We need the upright member that hangs a swinging wheel frame from the top plate of a vehicle drive unit. Measure down from the plate's underside and sideways from the middle.

- Top plate: 10 mm thick and only 102 mm wide here. It can have two slots, 10.2 mm wide at ±35, cut to suit your thickness.
- Two hinge lugs, 10 mm thick, with inner faces at ±95.6. Each accepts a tab 16 mm high, centred 57 down.
- Two braces from the front at ±46, each with a tab 8 x 16, centred 35 down.
- Two cable clips on the front, with M4 screws at ±7.5, 32 down.

The hinge axis lies 95 down and 9 behind your mid-plane. It brings 1,400 N fore and aft, and 2.4 kN upward in a shock. Beneath this part the swinging frame rises to 75 down, and its rear wall comes within 6 behind your mid-plane. Indoor use, 500 a year.

The fore-and-aft pull decides this part. On a plain 8 mm plate, 100 mm wide at the top, 1,400 N at 95 mm would give 1,400 x 95 / (100 x 8² / 6) = 125 MPa right at the weld. The two braces take most of that, so 8 mm of S235 is enough.

The outline follows the neighbours. It is 191.2 mm wide at the bottom, to meet both lugs, and tapers from 35 down to 100 mm at the top, where the plate is narrow. It ends 72 down, above the swinging frame.

Two 10 x 10 tenons fill the top plate's thickness. Side tabs 10 mm long pass through the lugs, and their shoulders set the lugs' spacing without a gauge. Slots of 8.2 x 16.2 take the braces' tabs. The whole outline is one laser cut; only the two M4 holes are tapped afterwards.

CAD program (CadQuery, mm):

```python
"""Hanger. x runs sideways from the middle and y up from the floor; the top plate's underside is at y = 135. The rear face lies on z = 0, the front on z = 8."""

import cadquery as cq

SIDE_X, SIDE_T = 119, 12
SIDE_IN = SIDE_X - SIDE_T
TOP_Z = 145
TOP_T = 10
TOP_LOW = TOP_Z - TOP_T
HANGER_T = 8
TENON_W = 10
TENON_PITCH = 70
TENON_PLAY = 0.2
HANGER_TOP_W, HANGER_KNEE_Z, HANGER_LOW = 100, 100, 63
TAB_Z, TAB_H = 78, 16
GUSSET_X = 46
GUSSET_TAB_Z = 100
LUG_T = 10
BUSH_FLANGE_T = 1
HINGE_PLAY = 0.4  # a side, between the hinge bush's flange and the swinging frame
LUG_X = SIDE_IN - HINGE_PLAY - BUSH_FLANGE_T - LUG_T
CLIP_SCREW_AT = (7.5, 103)
CLIP_HOLES = [(s * CLIP_SCREW_AT[0], CLIP_SCREW_AT[1]) for s in (-1, 1)]

half = [(LUG_X, HANGER_LOW), (LUG_X, HANGER_KNEE_Z), (HANGER_TOP_W / 2, TOP_LOW)]

hanger = (
    cq.Workplane("XY")
    .polyline(half + [(-x, z) for x, z in reversed(half)])
    .close()
    .extrude(HANGER_T)
    .pushPoints([(s * TENON_PITCH / 2, TOP_LOW + TOP_T / 2) for s in (-1, 1)])
    .rect(TENON_W, TOP_T)
    .extrude(HANGER_T)
    .pushPoints([(0, TAB_Z)])
    .rect(2 * (LUG_X + LUG_T), TAB_H)
    .extrude(HANGER_T)
    .pushPoints([(s * GUSSET_X, GUSSET_TAB_Z) for s in (-1, 1)])
    .rect(HANGER_T + TENON_PLAY, TAB_H + TENON_PLAY)
    .cutBlind(HANGER_T)
    .pushPoints(CLIP_HOLES)
    .circle(4 / 2)
    .cutBlind(HANGER_T)
)

result = hanger
```
